- Supports the rear end of a gear motor's output shaft, behind its gear wheel.
- Origin: shaft axis, on the flat tops of four housing posts (z = 0).
- Shaft stub 7.97, z 0 to 7, 372 N at 44 rpm, both directions. A 14 mm shim on the shaft also pushes on the front face with 50 N.
- Locating pins, 5 mm, 6 high, at (±14.05, -15.61); M5 screws at (±20.54, -4.37).
- A 29 mm gear wheel turns about (8.30, 18.64) from z 0.6 to 7.1, end play included.
- Another, also 29 mm, turns about (-11.24, 17.08) from z 7.6 up.
- The housing's round room is 63 across, centred at (0, 5).
- Greased once for life; 5,000 a year.

Only 5.9 mm lies between the shaft's axis and the lower gear wheel. A ball bearing 12 mm across would already touch it, so the part is itself the bearing: sintered bronze with oil in its pores.

It is a flat plate 7 mm thick, which stays at least 0.6 mm below the upper gear wheel. On the stub that gives 372 / (8 × 7) = 6.6 MPa. The 8.0 bore runs with 0.03 mm of clearance.

A round cut-out clears the lower gear wheel by 0.4 mm. It leaves 1.5 mm of wall beside the bore, the thinnest place. The last gear mesh lies on that side and pushes the shaft away from it.

One pin hole is round and the other is lengthened by 0.6 mm, so the plate is located without fighting the pins' spacing. The plate has a single level for easy pressing. Bore and pin holes are finished after sintering.

The part in CadQuery (millimetres):

```python
"""Bridge. The oil-filled bearing behind the output wheel, on one round and one oblong pin hole.

Drawn about the centre of the housing's room, so the shaft's axis is at (0, -5) here; z = 0 is on the posts, as in the brief.
"""

from math import acos, cos, degrees, radians, sin
import cadquery as cq

OFFSET = 5
STAGES = [(0.5, 12, 48, 20), (0.7, 16, 40, 0), (0.8, 14, 35, 0), (0.8, 15, 36, 0)]  # module, pinion, wheel, helix
SHIFT = 0.4
AXLE_FIT = 5.03
STUB_BORE = 8
BRIDGE_T, BRIDGE_R, BRIDGE_RIM, SCREW_DIP, PIN_DIP = 7, 21, 5, 12, 48  # its posts lie so many degrees below the output


def polar(r, angle, about=(0, 0)):
    return about[0] + r * cos(radians(angle)), about[1] + r * sin(radians(angle))


def corner(a, b, c):
    """The angle between a triangle's sides a and b."""
    return degrees(acos((a * a + b * b - c * c) / (2 * a * b)))


CENTRES = [m * (z1 + z2) / 2 / cos(radians(helix)) for m, z1, z2, helix in STAGES]
OUTPUT = (0, -OFFSET)
AXLE_A = polar(CENTRES[0], corner(CENTRES[0], OFFSET, CENTRES[3]) - 90)
BRIDGE_SCREWS, BRIDGE_PINS = ([polar(BRIDGE_R, a, OUTPUT) for a in (-dip, 180 + dip)] for dip in (SCREW_DIP, PIN_DIP))


def tip_d(stage, pinion):
    m, z1, z2, helix = STAGES[stage]
    return m * ((z1 if pinion else z2) / cos(radians(helix)) + 2 + 2 * (SHIFT if pinion else -SHIFT))


stock = 0

y = -OFFSET
bridge = (
    cq.Workplane("XY")
    .polyline([(0, y + 3), BRIDGE_SCREWS[1], BRIDGE_PINS[1], (0, y - 5), BRIDGE_PINS[0], BRIDGE_SCREWS[0]])
    .close()
    .offset2D(BRIDGE_RIM)
    .extrude(BRIDGE_T)
    .edges("|Z")
    .filter(lambda e: abs(e.Center().x) < 0.1)
    .fillet(BRIDGE_RIM)
)

bridge = (
    bridge.cut(cq.Workplane("XY").pushPoints([AXLE_A]).circle(tip_d(2, False) / 2 + 0.4).extrude(BRIDGE_T))
    .cut(cq.Workplane("XY").pushPoints([OUTPUT]).circle(STUB_BORE / 2 - stock).extrude(BRIDGE_T))
    .cut(cq.Workplane("XY").pushPoints(BRIDGE_SCREWS).circle(5.5 / 2).extrude(BRIDGE_T))
    .cut(cq.Workplane("XY").pushPoints([BRIDGE_PINS[0]]).circle(AXLE_FIT / 2 - stock).extrude(BRIDGE_T))
    .cut(cq.Workplane("XY").pushPoints([BRIDGE_PINS[1]]).slot2D(0.6 + AXLE_FIT, AXLE_FIT).extrude(BRIDGE_T))
)

result = bridge
```
